Please close the open side of a satellite's battery box.

The box measures 90.2 x 93 mm outside. From its centre, four M3 rods pass at (±40, -42.86), (-36.2, 42.86) and (37.47, 42.86) mm. They clamp cover and box between insulating washers whose sleeves, 4.2 mm across, enter the cover. The battery must touch no other metal, rods included. Cable lanes must stay open beyond 39 mm from the centre on both 93 mm edges, from 4 to 24 mm below the middle.

A foam pad, 70 x 50 mm, lies between cover and cells and is squeezed from 2.5 to 1.8 mm. The four cells weigh 184 g and press outward with 27 N at 15 g. Three a year.

Nothing here needs depth, so the cover is a flat blank, laser cut from 5052 sheet.

It follows the box's outline, 90.2 x 93 mm, with a notch on each side down to 39 mm from the centre for the cables. Four 4.4 mm holes let the 4.2 mm sleeves in with 0.1 mm all round, and the sleeves keep the metal off the rods.

The thickness comes from the cells' push. It acts away from the box, so only the washers at the four corners hold the cover. At 1.5 mm, 27 N bends it by an estimated 0.2 to 0.3 mm. The foam is squeezed by 0.7 mm, so it still presses on the cells. Half the thickness would bend eight times as far, and the cells would come loose.

The part in CadQuery (millimetres):

```python
"""Battery lid."""

import cadquery as cq

CARD = (90.2, 95.9)
RODS = [(-40, -42.86), (40, -42.86), (-36.2, 42.86), (37.47, 42.86)]
CHANNEL_Y, CHANNEL_Z = 39, (-24, -4)  # the harness runs in a notch on each side
RIB = (93, 94)
BATTERY_LID = 1.5
ISOLATOR_HOLE = 4.4


def card_blank(width, height, thickness):
    """A rectangle with a notch for the harness on each side."""
    (low, high), w = CHANNEL_Z, width / 2
    return (
        cq.Workplane("XY")
        .rect(width, height)
        .extrude(thickness)
        .edges("|Z")
        .fillet(2)
        .faces(">Z")
        .workplane(origin=(0, 0, 0))
        .pushPoints([(-w, (low + high) / 2), (w, (low + high) / 2)])
        .rect(2 * (w - CHANNEL_Y), high - low)
        .cutThruAll()
        .edges("|Z")
        .filter(lambda e: abs(e.Center().x) < CHANNEL_Y + 0.1)
        .fillet(3.1)
        .edges("|Z")
        .filter(lambda e: abs(e.Center().x) > w - 0.1 and low - 1 < e.Center().y < high + 1)
        .fillet(1)
    )


def make_battery_lid():
    return (
        card_blank(CARD[0], RIB[1] - 1, BATTERY_LID)
        .faces(">Z")
        .workplane(origin=(0, 0, 0))
        .pushPoints(RODS)
        .hole(ISOLATOR_HOLE)
    )


result = make_battery_lid()
```
